A tool hangs on an upright spindle and may turn one whole turn, 180° each way; then it has to stop, or its air tubes wind up. There are two 12 mm pegs at the same height. One sits in the spindle and ends at a radius of 33 mm. The other is fixed and carries a 26 mm rubber buffer from radius 44 to 58 mm, where the plate behind it begins. The pegs pass each other without touching.

Design the piece that links them at the end of the turn. It rides on the spindle, 48 mm thick there, between a collar and a drum 12.5 mm apart. A hard stop puts 4.4 kN on the buffer, about 50 mm from the axis. 120 a year.

A piece fixed to the spindle would lose the width of its tab and the buffer, and stop short of a whole turn. A loose ring gives that back. Its tab meets the buffer 32° from the peg's middle on either side, and a pocket opposite lets the spindle's peg run 32° each way: 360 − 64 + 64 = 360°.

The tab's corners are drawn at a radius of 56 mm. They meet the buffer 13 mm to the side of its peg's middle and are rounded, so the tab covers about 9 mm of the buffer and clears the plate by about 4 mm. Its flanks are cut to meet the buffer square. At its root it is 20 mm wide, and the 4.4 kN, square to the flank, passes 14 mm from the root's middle: 77 MPa of bending and 10 of pull.

The pocket ends at 34.5 mm, 1.5 mm beyond the peg, with 7.5 mm of rim left outside. That rim decides the steel. The spindle's peg pushes the ring with 7.9 kN at 28 mm, the same way as the buffer does on the other side of the axis, so the ring leans on the spindle with 12 kN and the rim bends. Worked as a closed ring, it takes about 50 Nm at the pocket's end: 50 000 / (12 × 7.5² / 6) = 440 MPa. S355 yields at 355, and its rim would stay bent. So the ring is of S690QL, which yields at 690, 1.5 times the stress. A bore of 49 mm and a thickness of 12 mm leave the ring free. All of it is one flat outline, so it is laser-cut from S690QL plate. Rolled 12 mm plate can come thicker than the 12.5 mm gap, so each ring is measured, and faced to 12.2 mm if it is over.

The part in build123d (millimetres):

```python
"""Stop ring, of S690QL for the thin rim outside its notch. The tab meets the buffer on the bracket's peg, and the notch opposite it the spindle's peg."""

import math
from types import SimpleNamespace as Sizes
from build123d import *

SWIVEL_DRUM_Z = -104
STOP_RING = Sizes(d=48, od=84, t=12, tab=56, notch=34.5, lag=32, play=0.5)
RING_Z = SWIVEL_DRUM_Z - STOP_RING.play - STOP_RING.t
RING_PEG = Sizes(d=12, l=32, z=RING_Z + STOP_RING.t / 2, inner=33, outer=43.5, hole=25)  # inner, outer: radii of the two pegs' tips
RING_BUFFER = Sizes(d=26, bore=11.6, l=14)


def polar(r, degrees):
    return r * math.cos(math.radians(degrees)), r * math.sin(math.radians(degrees))


def beside(r, degrees, offset):
    """The point at radius r on a line that runs offset to the left of a radial one."""
    return polar(r, degrees + math.degrees(math.asin(offset / r)))


s, half = STOP_RING, RING_PEG.d / 2
tab = [beside(r, s.lag, -RING_BUFFER.d / 2) for r in (s.od / 2 - 2, s.tab)]
notch = [beside(r, 180 - s.lag, -half) for r in (s.d / 2 - 2, s.od / 2)]
with BuildPart() as ring:
    with BuildSketch(mode=Mode.PRIVATE) as way:
        Polygon(*notch, (-s.od, 0), *[(x, -y) for x, y in notch[::-1]], align=None)
        Circle(s.notch, mode=Mode.INTERSECT)
    with BuildSketch() as outline:
        Circle(s.od / 2)
        Polygon(*[(x, -y) for x, y in tab], *tab[::-1], align=None)
        fillet([v for v in outline.vertices() if v.X > 0], 1)
        Circle(s.d / 2 + s.play, mode=Mode.SUBTRACT)
        add(way.sketch, mode=Mode.SUBTRACT)
    extrude(amount=s.t)

result = ring.part
```
